Under the frame of a toy quadcopter lies a battery bay that still lacks its floor and its lock. Datum: floor level under the centre, z up, rear toward +y.

- The frame's four bosses, 3.8 mm across, end at z = 19.8, at x = ±15.3, y = ±6. They take 1.7 mm screws from below.
- The bay is 26 mm wide inside, with 1.4 mm side walls that end at y = 20.
- The battery, 42 × 25 × 7.5 mm and 14 g, slides in from the rear onto the floor at z = 19.8. Its rear end comes to y = 26, and pads press it rearward with 1.8 N.
- The user changes it without tools, and needs a finger's access at its front end.
- The pouch must not catch on edges as it slides.
- 100,000 a year.

Floor and latch are one ABS moulding, 1.4 mm thick, so no separate spring is needed.

A tongue 12 mm wide is cut free by two slits and runs back under the battery. From its root at y = 8 it is 18 mm to a barb that rises 1.5 mm behind the battery. A tab beyond the barb takes the finger. About 3 N there, 25 mm from the root, lowers the barb by its full height. The root then sees 77 N·mm on 3.9 mm³, or 20 MPa, which is under 1% strain.

The barb's rear is a 20° ramp, so the battery pushes it down on the way in. The bent tongue presses the barb's top front edge against the pouch as the battery slides over it, and the pouch could catch on a sharp one. So that edge has a radius of 0.3 mm; 1.2 mm of the barb's upright face still holds the battery. The floor's rear edge is bevelled for the pouch, and from there the floor runs unbroken but for the latch's slits to the front notch. That notch is 12 mm wide and lets a finger push the battery out.

Two keys fit between the bosses and locate the tray while it is screwed on.

CAD program (build123d, mm):

```python
"""Battery tray. The bay's floor, unbroken from its mouth on; a springy tongue cut out of it latches behind the cell."""

import math
from build123d import *

SEAT_PLAY = 0.1
FRAME_WALL = 1.1
TAPPING_CLEAR = 1.9
CELL_L = 42
CELL_Z = 19.8
CELL_FRONT = -16
CELL_REAR = CELL_FRONT + CELL_L
BAY_W = 26
BAY_WALL = 1.4
BAY_REAR = 20
BAY_LEAD_IN = 0.7
FINGER_NOTCH = 12  # width of the notch in the tray's front edge: a finger pushes the cell out here
DECK_X = BAY_W / 2 + BAY_WALL
DECK_R = 1
TRAY_T, TRAY_FRONT, TRAY_SCREW_X, TRAY_SCREW_Y, TRAY_BOSS_D = 1.4, -12, 15.3, 6, 3.8
LATCH_W, LATCH_ROOT, LATCH_SLIT, LATCH_BARB, LATCH_LAND, LATCH_RAMP, LATCH_TAB = 12, 8, 1.2, 1.5, 1, 20, 8  # 3 N on the tab draw the barb down
LATCH_EDGE = 0.3  # radius of the barb's top front edge, which the bent tongue presses against the sliding pouch
UP = (Align.CENTER, Align.CENTER, Align.MIN)


def tan(degrees):
    return math.tan(math.radians(degrees))


TRAY_SCREWS = [(x * TRAY_SCREW_X, y * TRAY_SCREW_Y) for x in (-1, 1) for y in (-1, 1)]


def latch_underside():
    """y and z along the latch's underside, from the barb to the end of the tab, which falls away as the barb's ramp does."""
    knee, end = CELL_REAR + LATCH_LAND + LATCH_BARB / tan(LATCH_RAMP), CELL_REAR + LATCH_LAND + LATCH_TAB
    return (knee, CELL_Z - TRAY_T), (end, CELL_Z - TRAY_T - (end - knee) * tan(LATCH_RAMP))


low, (knee, tip) = CELL_Z - TRAY_T, latch_underside()
with BuildPart() as tray:
    with BuildSketch(Plane.XY.offset(low)):
        with Locations((0, (TRAY_FRONT + BAY_REAR) / 2)):
            RectangleRounded(2 * DECK_X, BAY_REAR - TRAY_FRONT, DECK_R)
        RectangleRounded(2 * TRAY_SCREW_X + TRAY_BOSS_D + 0.6, 2 * TRAY_SCREW_Y + TRAY_BOSS_D + 0.6, TRAY_BOSS_D / 2)
        with Locations(*TRAY_SCREWS):
            Circle(TAPPING_CLEAR / 2, mode=Mode.SUBTRACT)
        with Locations((0, TRAY_FRONT)):
            SlotOverall(2 * FINGER_NOTCH, FINGER_NOTCH, rotation=90, mode=Mode.SUBTRACT)
        with Locations((0, BAY_REAR)):
            with GridLocations(LATCH_W + LATCH_SLIT, 0, 2, 1):
                SlotOverall(2 * (BAY_REAR - LATCH_ROOT), LATCH_SLIT, rotation=90, mode=Mode.SUBTRACT)
    extrude(amount=TRAY_T)
    with BuildSketch(Plane.YZ):  # the floor's lead-in
        Polygon((BAY_REAR, CELL_Z), (BAY_REAR - 2 * BAY_LEAD_IN, CELL_Z), (BAY_REAR, CELL_Z - BAY_LEAD_IN), align=None)
    extrude(amount=DECK_X, both=True, mode=Mode.SUBTRACT)
    with BuildSketch(Plane.YZ) as latch:
        Polygon((LATCH_ROOT, low), knee, tip, (tip[0], tip[1] + TRAY_T), (CELL_REAR + LATCH_LAND, CELL_Z + LATCH_BARB), (CELL_REAR, CELL_Z + LATCH_BARB), (CELL_REAR, CELL_Z),
                (LATCH_ROOT, CELL_Z), align=None)
        fillet(latch.vertices().group_by(Axis.Y)[-1].sort_by(Axis.X)[0], LATCH_EDGE)
    extrude(amount=LATCH_W / 2, both=True)
    with Locations(*[(side * (DECK_X + FRAME_WALL / 2), 0, CELL_Z) for side in (1, -1)]):  # two keys locate it between the frame's bosses
        Box(FRAME_WALL, 2 * TRAY_SCREW_Y - TRAY_BOSS_D - 2 * SEAT_PLAY, TRAY_T, align=UP)

result = tray.part
```
